An insulator for each end of a wound motor stator. Datum: end face of the stack, z = 0, z away from it.
- Stack: bore 27 mm, nine teeth 5 mm wide at 40°. The slots run from a 2.4 mm mouth to a floor 21.8 mm from the axis.
- Slot liners, 0.35 mm thick, stand 3 mm out of the stack, through this part.
- Each tooth takes 30 turns of 0.56 mm wire between radii 15.6 and 20.2 mm. The turns should bend round a 2.85 mm radius centred at z = 3.
- Sleeved links, 1.2 mm thick, run round at radius 21.75 mm, up to z = 13.9, and need a wall to be laced to.
- Housing bore 48.4 mm; rotor 26 mm. Free height 20 mm, but 12 mm inside 34 mm diameter.
- Winding tension; up to 155 °C; impregnating resin; 700 V.
- Two a motor, 16,000 a year.

Wire must turn tightly over each tooth without touching iron, at 155 °C. PPS with 40% glass has only about half its stiffness left there, which is enough for such short saddles, and it moulds in thin walls. The part is open toward one side, so a plain two-part mould does, parted at the flat face.

- A 1.2 mm floor covers the stack's end, cut out to the slots' own outline so that the liners pass.
- Over each tooth stands a saddle with a rounded crown at z = 5.85, where the bend of the wire needs it. Beside the slots it is 5 mm wide up to z = 3.2, so that the liners pass, and 5.7 mm from there up, flush with the liners' inner faces, with a crown of 2.85 mm radius. At 5 mm all the way up it would stand 0.35 mm inside those faces, and the first layer of wire would kink by over 20° over each liner's end and could crush it; with the wider crown it turns there by only 2°. The mould's flat side forms the ledge through the slots. The ledge's edge must be free of flash, because the wire bears on it.
- An inner cheek 9 mm high keeps the turns away from the rotor.
- The outer wall is 14 mm high, just above the topmost link. At 47.4 mm outside it clears the housing by 0.5 mm. Its foot lies on the stack, so if it were closed all round, no cord could pass for the lacing. It therefore has a pair of notches at each tooth, 1.5 mm wide, 4 mm apart and open at the top, down to z = 8, below the lowest link; the cord may be 0.4 mm thick at most. Through a notch a link lies 1.85 mm from the housing, so there it relies on its sleeve.
- The saddles are cored from below by a 2.5 mm slot, leaving walls near 1.25 mm below the ledge and 1.7 mm just above it, and a 1.5 mm crown, so that they don't sink.

CAD program (build123d, mm):

```python
"""End insulator. Covers the end of the stack. Each coil turns over a saddle, beyond the liners' ends, between an inner cheek and the outer wall, which carries the links."""

import math
from build123d import *

STATOR_ID = 27
TEETH, TOOTH_W, SLOT_IN, SLOT_OUT, SLOT_MOUTH, TIP_H, SLOT_R = 9, 5, 14.8, 20.5, 2.4, 0.9, 0.5
TOOTH_PITCH = 360 / TEETH
TOOTH_ANGLES = [90 - k * TOOTH_PITCH for k in range(TEETH)]
LINER_T = 0.35
LINER_PAST = 3
INSULATOR_D, INSULATOR_T, INSULATOR_H, CHEEK_H = 47.4, 1.2, 14, 9
NOTCH_W, NOTCH_PITCH, NOTCH_Z = 1.5, 4, 8  # for the cord that laces the links to the outer wall


def tan(degrees):
    return math.tan(math.radians(degrees))


def section(*points):
    """A half section (radius, z), to be revolved about z; a third number rounds that corner."""
    with BuildSketch(Plane.XZ) as half:
        Polygon(*[point[:2] for point in points], align=None)
        for r, z, radius in (point for point in points if len(point) == 3):
            fillet(half.vertices().sort_by_distance((r, z))[0], radius)
    return half.sketch


def slot_side():
    """One side of the slot that lies along +x: the edge of its mouth, the roots of tip and tooth, and the middle of its floor."""
    on_tooth = lambda x, y: Vector(x, y).rotate(Axis.Z, -TOOTH_PITCH / 2)
    mouth = Vector(STATOR_ID / 2 + TIP_H, -SLOT_MOUTH / 2)
    return [mouth, on_tooth(SLOT_IN, TOOTH_W / 2), on_tooth(SLOT_OUT, TOOTH_W / 2), on_tooth(SLOT_OUT, SLOT_OUT * tan(TOOTH_PITCH / 2))]


def slot_outline():
    side = [(STATOR_ID / 2 - 1.5, -SLOT_MOUTH / 2), *[(p.X, p.Y) for p in slot_side()]]
    with BuildSketch() as slot:
        Polygon(*side, *[(x, -y) for x, y in side[-2::-1]], align=None)
        fillet([v for v in slot.vertices() if v.X > STATOR_ID / 2], SLOT_R)
    return slot.sketch


SLOT_ANGLES = [angle + TOOTH_PITCH / 2 for angle in TOOTH_ANGLES]
COIL_HALF = TOOTH_W / 2 + LINER_T

outer, inner, crown = INSULATOR_D / 2, STATOR_ID / 2 + 0.1, LINER_PAST + COIL_HALF
with BuildPart() as insulator:
    with BuildSketch():
        Circle(outer)
        Circle(inner, mode=Mode.SUBTRACT)
    extrude(amount=INSULATOR_T)
    revolve(section((outer - 1.4, INSULATOR_T, 0.4), (outer - 1.85, INSULATOR_T), (outer - 1.85, 0), (outer, 0), (outer, INSULATOR_T), (outer - 0.15, INSULATOR_H),
                    (outer - 1.2, INSULATOR_H)), Axis.Z)
    with BuildPart(mode=Mode.PRIVATE) as saddle:
        with BuildSketch(Plane.YZ.offset(SLOT_IN - 0.5)) as arch:
            with Locations((0, INSULATOR_T)):
                Trapezoid(2 * COIL_HALF + 0.06, crown - INSULATOR_T, 89, align=(Align.CENTER, Align.MIN))  # with its draft, flush with the liners' inner faces at their ends
            fillet(arch.vertices().group_by(Axis.Y)[-1], COIL_HALF - 0.02)
        extrude(amount=outer - SLOT_IN - 0.5)
        with BuildSketch(Plane.XY.offset(INSULATOR_T)):
            with Locations((inner, 0)):
                Rectangle(SLOT_IN - inner, TOOTH_W, align=(Align.MIN, Align.CENTER))
        extrude(amount=CHEEK_H - INSULATOR_T, taper=1)
    with PolarLocations(0, TEETH, TOOTH_ANGLES[0]):
        add(saddle.part)
    with BuildSketch():
        with PolarLocations(0, TEETH, SLOT_ANGLES[0]):
            add(slot_outline())
    extrude(amount=LINER_PAST + 0.2, mode=Mode.SUBTRACT)  # past the liners' ends, which leaves a ledge along each side of the saddles
    with BuildSketch(Plane.XY.offset(INSULATOR_H)):  # a pair of notches at each tooth
        with PolarLocations(0, TEETH, TOOTH_ANGLES[0]), Locations((outer, -NOTCH_PITCH / 2), (outer, NOTCH_PITCH / 2)):
            Rectangle(4, NOTCH_W)
    extrude(amount=NOTCH_Z - INSULATOR_H, taper=1, mode=Mode.SUBTRACT)
    with BuildSketch(), PolarLocations((SLOT_IN + SLOT_OUT) / 2 + 0.5, TEETH, TOOTH_ANGLES[0]):  # the saddles are cored out
        SlotOverall(SLOT_OUT - SLOT_IN + 1, TOOTH_W / 2)
    extrude(amount=crown - 1.5, taper=2, mode=Mode.SUBTRACT)

result = insulator.part
```
